- Leads sixteen 0.4 mm wires, a 2.0 mm bundle, through a robot knuckle. Three stop at a connector; thirteen enter a turning drum. The guide stands still and is the lid of the drum's chamber.
- Datum: the joint's axis; x forward, y along the axis, z up. Angles run from forward over the top.
- Channel in the knuckle block: x −28.7 to −10, z ±2.2, floor y 3.6.
- Cheek that closes it: inner face y 9, with a slot 3.6 mm wide from x −16.7 to −7.5 for the connector's plug. Peg holes 1.8 mm wide and deep, at radius 6.2, 225° and 315°. An 8 mm bearing stands 0.3 mm proud of it.
- Drum: 16.6 mm across, rim at y 5.9, hub 6.6 mm across. It turns from −90° to 45°. Wires enter its chamber at radius 6.1, between 155° and 100°.
- Connector: 2.3 × 0.94 mm, rear end at x −22.2, lying under the cheek.
- Fifteen a year.

Wires that rub on milled edges or slip under a turning drum will fail, so one piece guides them all the way. It has a trough, a ramp and a duct, which is simple to print in PA12 and awkward to mill.

The tail lines the channel with 0.1 mm of play and 0.8 mm of wall, and leaves a trough 2.6 mm wide for the bundle. A ramp then lifts the wires 2.5 mm into a duct under the cheek. The duct ends in a curved port, so they enter the chamber along the turn and not across it.

The lid is a disc 16.6 mm across and 2.8 mm thick, 0.3 mm clear of the drum's rim. Its 7.1 mm bore clears the hub by 0.25 mm, and a shallow relief clears the bearing. With the pegs' 0.1 mm of play the gap is 0.35 mm at most, so a 0.4 mm wire can't slip in between the bore and the turning hub. A 7.6 mm bore would leave 0.5 mm and let one in. As only 0.05 mm is to spare, the bore is printed undersize and drilled.

A bridge 0.8 mm thick across the trough carries the connector. Two pegs locate the guide in the cheek, which also holds it down, so it needs no screws.

CAD program (OpenSCAD, mm):

```openscad
// Knuckle guide. The lid of the drum's chamber; its tail lines the knuckle's channel. The origin is 27 mm behind the joint's axis, which stands at x = KNUCKLE_L.

$fn = 96;
eps = 0.01;

KNUCKLE_L = 27;
HALF_W = 12.5;
FORK_Y = 9;
DRUM_R = 8.3;
GUIDE_ROOM = 8.8;
// the guide is the chamber's lid, and stands still; its bore is drilled after printing, too close to the hub for a wire to slip in
GUIDE_Y = 6.2;
GUIDE_WALL = 0.8;
GUIDE_BORE = 7.1;
GUIDE_RELIEF = [8.4, 0.4];  // diameter, depth
GUIDE_PLAY = 0.1;
DUCT_W = 2.2;
PORT_R = 6.1;
GUIDE_PEG = [1.6, 1.5, 6.2];  // diameter, height, distance from the joint
GUIDE_PEGS = [225, 315];
J2_PORT = [155, 100];  // the port's first and last angle
LOOM_WAY_D = 2.6;
STRIP_L = 3.2;
KNUCKLE_BACK = -1.7;
CHANNEL_Y = 3.6;
CHANNEL_W = 4.4;
RAMP_X = [13.5, 17.9];
BRIDGE_X = 8;
BRIDGE_Y = 7.9;

LINER_Y = CHANNEL_Y + GUIDE_PLAY + GUIDE_WALL + LOOM_WAY_D / 2;  // where the loom lies in the knuckle
half = CHANNEL_W / 2 - GUIDE_PLAY;

function polar(r, angle) = r * [cos(angle), sin(angle)];

// Extrudes a sketch (x, z) from y toward -y.
module side(y, h) {
    translate([0, y, 0]) rotate([90, 0, 0]) linear_extrude(h) children();
}

// Extrudes a sketch (y, z) from x toward +x.
module across(x, h) {
    translate([x, 0, 0]) rotate([90, 0, 90]) linear_extrude(h) children();
}

// A rectangle between four edges.
module span(u0, u1, v0, v1) {
    translate([u0, v0]) square([u1 - u0, v1 - v0]);
}

module slot(u0, u1, v, width) {
    hull() for (u = [u0 + width / 2, u1 - width / 2])
        translate([u, v]) circle(d = width);
}

// A slot with round ends along an arc from angle a0 up to a1.
module slot_arc(centre, r, a0, a1, width) {
    n = 32;
    w = width / 2;
    translate(centre) polygon(concat(
        [for (i = [0:n]) polar(r + w, a0 + (a1 - a0) * i / n)],
        [for (i = [1:n - 1]) polar(r, a1) + polar(w, a1 + 180 * i / n)],
        [for (i = [0:n]) polar(r - w, a1 + (a0 - a1) * i / n)],
        [for (i = [1:n - 1]) polar(r, a0) + polar(w, a0 + 180 + 180 * i / n)]
    ));
}

module trough() {
    run = RAMP_X[1] - RAMP_X[0];
    rise = GUIDE_Y + GUIDE_WALL + LOOM_WAY_D / 2 - LINER_Y;
    across(KNUCKLE_BACK - eps, RAMP_X[0] - KNUCKLE_BACK + 2 * eps)
        slot(LINER_Y - LOOM_WAY_D / 2, HALF_W, 0, LOOM_WAY_D);
    // up into the duct
    translate([RAMP_X[0], 0, 0])
        multmatrix([[1, 0, 0, 0], [rise / run, 1, 0, 0], [0, 0, 1, 0], [0, 0, 0, 1]])
            across(0, run)
                slot(LINER_Y - LOOM_WAY_D / 2, HALF_W, 0, LOOM_WAY_D);
}

module tail() {
    difference() {
        translate([0, 0, -half]) linear_extrude(2 * half) {
            span(KNUCKLE_BACK, KNUCKLE_L - GUIDE_ROOM, CHANNEL_Y + GUIDE_PLAY, FORK_Y);
            span(KNUCKLE_BACK, KNUCKLE_L - PORT_R, GUIDE_Y, FORK_Y);
        }
        trough();
    }
    // the bridge
    translate([0, 0, -half]) linear_extrude(2 * half)
        span(BRIDGE_X - STRIP_L, BRIDGE_X, BRIDGE_Y - GUIDE_WALL, BRIDGE_Y);
}

// The lid of the chamber round the joint.
module lid() {
    side(FORK_Y, FORK_Y - GUIDE_Y)
        translate([KNUCKLE_L, 0]) circle(DRUM_R);
    side(FORK_Y + GUIDE_PEG[1], GUIDE_PEG[1] + eps)
        for (angle = GUIDE_PEGS)
            translate([KNUCKLE_L, 0] + polar(GUIDE_PEG[2], angle)) circle(d = GUIDE_PEG[0]);
}

// A duct under the cheek leads from the ramp to the port in the lid's floor.
module duct() {
    start = [RAMP_X[1], 0];
    end = [KNUCKLE_L, 0] + polar(PORT_R, J2_PORT[0]);
    d = end - start;
    r = (d * d) / (2 * d[1]);  // the arc leaves start along x
    side(FORK_Y + eps, FORK_Y - GUIDE_Y - GUIDE_WALL + eps)
        slot_arc(start + [0, r], r, -90, atan2(d[1] - r, d[0]), DUCT_W);
}

module port() {
    side(FORK_Y + eps, FORK_Y - GUIDE_Y + 2 * eps)
        slot_arc([KNUCKLE_L, 0], PORT_R, J2_PORT[1], J2_PORT[0], DUCT_W);
}

module bore() {
    side(FORK_Y + eps, FORK_Y - GUIDE_Y + 2 * eps)
        translate([KNUCKLE_L, 0]) circle(d = GUIDE_BORE);
    side(FORK_Y + eps, GUIDE_RELIEF[1] + eps)
        translate([KNUCKLE_L, 0]) circle(d = GUIDE_RELIEF[0]);
}

difference() {
    union() {
        tail();
        lid();
    }
    duct();
    port();
    bore();
}
```
